- Purpose: a black horn on the left front corner of a bumper car, beside its ram. It gets glancing blows from other cars, which lever it up and sideways.
- Datum: x left from the centre plane, y rearward from the nose, z up from the ground.
- Seat: a corner block with a flat top at z = 22.3. Its front edge is at y = 9.1 and has a 1.6 mm chamfer. The roof is 1.7 mm thick and open below.
- Two 2.1 mm holes through that roof at x = 37.3, y = 17 and 23.
- Behind stands the sloping front fender, roughly y = 28 at z = 26 and y = 30.5 at z = 30.
- Inboard stands the ram, its flank at x = 34.8 behind y = 20, its top at z = 25. It is fitted separately and needs 0.2 mm.
- No sharp edges. 100,000 a year.

Blows that lever the horn would peel a glued joint, so it has two 2 mm studs that pass through the block and are melted into heads 3.2 mm wide and 0.7 mm thick underneath. That suits ABS, and the open underside lets the tool in. As moulded, the studs stand about 2.1 mm past the roof. A head takes 5.6 mm³, and up to 0.5 mm³ can run into the play of the hole. With its chamfered tip, a stud of 1.8 mm would have only 5.4 mm³ there, and the heads would come out up to 0.1 mm too thin. The studs are therefore 0.3 mm longer and have 6.3 mm³, which leaves at least 5.8 mm³ for the head.

The horn is a wedge along x = 37.3. Its ridge climbs from z = 22.5 at the front to 29.4 at y = 24, and its base widens from 1.8 to 6.2 mm beside the ram, so a car that slides along it is led upward rather than caught. The ridge is blunt, about 1.1 mm wide with a rounded top.

Front, foot and rear are cut to the chamfer, the block and the fender. The fender therefore backs the horn when it is pushed rearward. A step on the inner side clears the ram.

CAD program (CadQuery, mm):

```python
"""Left horn. A wedge with a blunt ridge, seated on the corner block and against the fender."""

import math
import cadquery as cq

BOW = "bow"  # marks a point of an outline that the edge curves through
DRAFT = 0.7
PLAY = 0.2  # of moulded running fits
LEAD_IN = 0.3
PEG = 2.0
UNDERSIDE = 9.5
SEAM = 25
FENDER_INNER = [(21.5, UNDERSIDE), (25.3, 26.3, BOW), (34.3, 38.7, BOW), (43, 42.9, BOW), (56, 46.3, BOW), (68, 47.3, BOW), (78.3, 46.8), (83.6, 40)]
FENDER_OUTER = [(27.6, UNDERSIDE), (31.6, 25.6, BOW), (39.6, 36.2, BOW), (48, 42, BOW), (58.5, 45.6, BOW), (68, 46.5, BOW), (78.3, 46.3), (83.6, 40)]
RAM = [(0, 0), (14, 4.6, BOW), (26, 11.6), (30.7, 15.6, BOW), (34.8, 20.2), (34.8, 30)]
BLOCK = [(26.2, 11.2), (37.5, 9.1), (41.4, 13.2, BOW), (44.6, 19.6, BOW), (45.8, 30.5), (26.2, 30.5)]
BLOCK_TOP, BLOCK_CHAMFER, BLOCK_ROOF = 22.3, 1.6, 1.7
HORN_X = 37.3
HORN_STUDS, STAKE_D, STAKE_HEIGHT = [(HORN_X, 17), (HORN_X, 23)], 3.2, 0.7  # heat-staked under the corner block
STAKE_SPARE = 0.3  # extra length of the moulded studs, for their chamfer and the play of their holes
HORN = [(9.8, 0.9, 22.5), (13, 1.8, 24.9), (17.5, 2.9, 27.2), (24, 4.2, 29.4), (32, 5.4, 31)]  # (y, half width, ridge)


def edges_of(points, level=0, plane="XY"):
    """The edges of a closed outline: lines, arcs through one BOW point, splines through more."""
    local = cq.Workplane(plane).workplane(offset=level).plane
    edges, run = [], []
    for p in [*points, points[0]]:
        run.append(local.toWorldCoords((p[0], p[1])))
        if len(p) == 2 and len(run) > 1:
            if len(run) == 2:
                edges.append(cq.Edge.makeLine(*run))
            elif len(run) == 3:
                edges.append(cq.Edge.makeThreePointArc(*run))
            else:
                edges.append(cq.Edge.makeSpline(run))
            run = run[-1:]
    return edges


def inset(points, by):
    """A closed outline, moved inward."""
    after = [*points[1:], points[0]]
    turn = math.copysign(1, sum(p[0] * q[1] - q[0] * p[1] for p, q in zip(points, after)))
    normals = [cq.Vector(p[1] - q[1], q[0] - p[0]).normalized() * turn for p, q in zip(points, after)]
    steps = [(m + n) * (by / (1 + m.dot(n))) for m, n in zip([normals[-1], *normals], normals)]
    return [(p[0] + s.x, p[1] + s.y, *p[2:]) for p, s in zip(points, steps)]


def blend(*sections, plane="XY"):
    """A ruled loft through sections (outline, level); flat sides stay planes."""
    rings = [edges_of(points, level, plane) for points, level in sections]
    faces = [cq.Face.makeFromWires(cq.Wire.assembleEdges(ring)) for ring in (rings[0], rings[-1])]
    for low, high in zip(rings, rings[1:]):
        for a, b in zip(low, high):
            p, q, r, s = a.startPoint(), a.endPoint(), b.endPoint(), b.startPoint()
            flat = a.geomType() == "LINE" and abs((q - p).cross(s - p).normalized().dot(r - p)) < 1e-8
            if flat:
                faces.append(cq.Face.makeFromWires(cq.Wire.makePolygon([p, q, r, s], close=True)))
            else:
                faces.append(cq.Face.makeRuledSurface(a, b))
    return cq.Solid.makeSolid(cq.Shell.makeShell(faces))


def front_fender():
    """The left front fender as a solid, wider than it is."""
    sides = [[*line, (84, 20), (84, 5), (line[0][0] - 0.5, 5)] for line in (FENDER_INNER, FENDER_OUTER)]
    return blend((sides[0], 31), (sides[1], 47), plane="YZ")


def corner_block():
    shoulder = inset(BLOCK, 0.15)
    return blend((BLOCK, UNDERSIDE), (shoulder, BLOCK_TOP - BLOCK_CHAMFER), (inset(shoulder, BLOCK_CHAMFER), BLOCK_TOP))


def ram_opening():
    """The left half of the opening, narrowing upward by its draft."""
    start = UNDERSIDE - 1
    opening = inset([*RAM[:-1], (RAM[-1][0], 90), (0, 90)], -PLAY)
    return blend((opening, start), (inset(opening, (SEAM - start) * math.tan(math.radians(DRAFT))), SEAM))


staked = True  # as fitted, with the heads formed; False draws the horn as moulded

foot, roof = BLOCK_TOP - 1, BLOCK_TOP - BLOCK_ROOF


def wedge(y, half, top):
    return (
        cq.Workplane("XZ", origin=(HORN_X, y, 0))
        .moveTo(-half, foot)
        .lineTo(half, foot)
        .lineTo(0.55, top - 0.35)
        .threePointArc((0, top), (-0.55, top - 0.35))
        .close()
        .val()
    )


def studs(d, start, end):
    return cq.Workplane("XY", origin=(0, 0, start)).pushPoints(HORN_STUDS).circle(d / 2).extrude(end - start)


horn = (
    cq.Workplane(obj=cq.Solid.makeLoft([wedge(*section) for section in HORN]))
    .cut(corner_block())
    .cut(front_fender())
    .cut(ram_opening())
    .cut(cq.Workplane("XY", origin=(20, 13, 20)).box(30, 27, BLOCK_TOP - 20, centered=False))
)
if staked:
    horn = horn.union(studs(PEG, roof, BLOCK_TOP + 1)).union(studs(STAKE_D, roof - STAKE_HEIGHT, roof))
else:
    tip = roof - STAKE_HEIGHT * (STAKE_D / PEG) ** 2 - STAKE_SPARE
    horn = horn.union(studs(PEG, tip, BLOCK_TOP + 1).faces("<Z").edges().chamfer(LEAD_IN))

result = horn
```
